Between a carrier's rear wheel hub and its wheel bearing there is a 9 mm gap on the half shaft. One M16 nut clamps hub and bearing together, and its force has to cross this gap into the bearing's inner ring without touching the parts that stand still. The shaft is 25 mm across. The inner ring is 33.6 mm across at its shoulder, and a fixed retaining ring round it leaves a 45 mm opening. The hub's end face is cut by a keyway 8 mm wide, which reaches 15.8 mm from the axis. Hub and shaft turn at about 166 rpm at top speed. The yearly need is 60.

A plain ring does this. It is turned from C45 bar and zinc plated, and the second face sets the 9 mm length.

Its outside is 33 mm, just under the inner ring's 33.6. It therefore presses on the ring alone, and passes the retaining ring with 6 mm all round. The 25.1 mm bore slides on the shaft.

With 0.3 mm chamfers each face keeps about 306 mm². The hub's keyway takes away some 24 of that on its side. On the other, the 1 mm chamfer in the bearing's bore leaves a contact from 27 to 32.4 mm across, about 252 mm². An M16 thread has 157 mm² to carry the same force, but the shaft is of 42CrMo4, which is far stronger than C45, so the thread doesn't protect the collar. C45 yields at about 305 N/mm², and the smaller contact therefore takes 305 x 252 = 77 kN. An M16 thread of class 8.8 gives about 80 kN when fully tightened, so the nut needs a set torque. The shaft's shoulder behind the bearing allows less still: it touches the inner ring only from 27 to 29 mm across, on 88 mm², and quenched and tempered 42CrMo4 yields at about 750 N/mm², which makes 66 kN. The nut is therefore tightened to 100 N m, which gives about 100 / (0.2 x 16) = 31 kN, or 52 kN if the thread is greased and the factor falls to 0.12. The collar has no keyway of its own, so the bearing gets an even, unbroken face.

CAD program (build123d, mm):

```python
"""Hub collar."""

from functools import cache
from math import radians, sin, tan
from build123d import *

LEAD_IN = 0.5
WHEEL_BEARING_AT = 413
BEARINGS = {"6001": (12, 17.1, 28, 8), "6006": (30, 38, 55, 13), "6204": (20, 28.6, 47, 14), "6205": (25, 33.6, 52, 15), "6206": (30, 40, 62, 16)}


def outline(points, plane=Plane.XY):
    """A flat face through (x, y) corners; a third number rounds that corner."""
    corners, ends = [Vector(*p[:2]) for p in points], []
    for k, p in enumerate(points):
        here = corners[k]
        back, on = (corners[k - 1] - here).normalized(), (corners[(k + 1) % len(points)] - here).normalized()
        radius, half = p[2] if len(p) > 2 else 0, radians(back.get_angle(on)) / 2
        ends.append([here + back * radius / tan(half), here + (back + on).normalized() * radius * (1 / sin(half) - 1), here + on * radius / tan(half)] if radius else [here])
    edges = []
    for end, following in zip(ends, ends[1:] + ends[:1]):
        if len(end) > 1:
            edges.append(Edge.make_three_point_arc(*end))
        if (following[0] - end[-1]).length > 1e-6:
            edges.append(Edge.make_line(end[-1], following[0]))
    return plane * Face(Wire(edges))


def stepped(start, steps, inside=False, lead=LEAD_IN):
    """The (radius, z) line of a shaft or bore from start through (diameter, to z) steps, with a lead-in on each outer corner."""
    line, way = [], -1 if inside else 1
    for k, (d, end) in enumerate(steps):
        first, last = (n not in range(len(steps)) or way * (d - steps[n][0]) > 2 * lead for n in (k - 1, k + 1))
        line += [(d / 2 - way * lead, start), (d / 2, start + lead)] if first else [(d / 2, start)]
        line += [(d / 2, end - lead), (d / 2 - way * lead, end)] if last else [(d / 2, end)]
        start = end
    return line


def turned(outside, bore=None, grooves=()):
    """Revolves a piece about z from its outer line and its bore, and sinks (from z, to z, radius, to radius) grooves."""
    revolve(outline(outside + (bore[::-1] if bore else [(0, outside[-1][1]), (0, outside[0][1])]), Plane.XZ), Axis.Z)
    for z0, z1, r0, r1 in grooves:
        revolve(outline([(r0, z0), (r1, z0), (r1, z1), (r0, z1)], Plane.XZ), Axis.Z, mode=Mode.SUBTRACT)


WHEEL_BEARING_END = WHEEL_BEARING_AT + BEARINGS["6205"][3]
REAR_HUB_AT = WHEEL_BEARING_END + 9
HUB_COLLAR = stepped(WHEEL_BEARING_END, [(33, REAR_HUB_AT)], lead=0.3), stepped(WHEEL_BEARING_END, [(25.1, REAR_HUB_AT)], True, 0.3)


@cache
def make_hub_collar():
    """Takes the nut's clamp from the hub to the bearing's inner ring; it has no keyway.
    z runs outward along the axle from the vehicle's middle: the bearing's face is at 428, the hub's at 437."""
    with BuildPart() as collar:
        turned(*HUB_COLLAR)
    return collar.part


result = make_hub_collar()
```
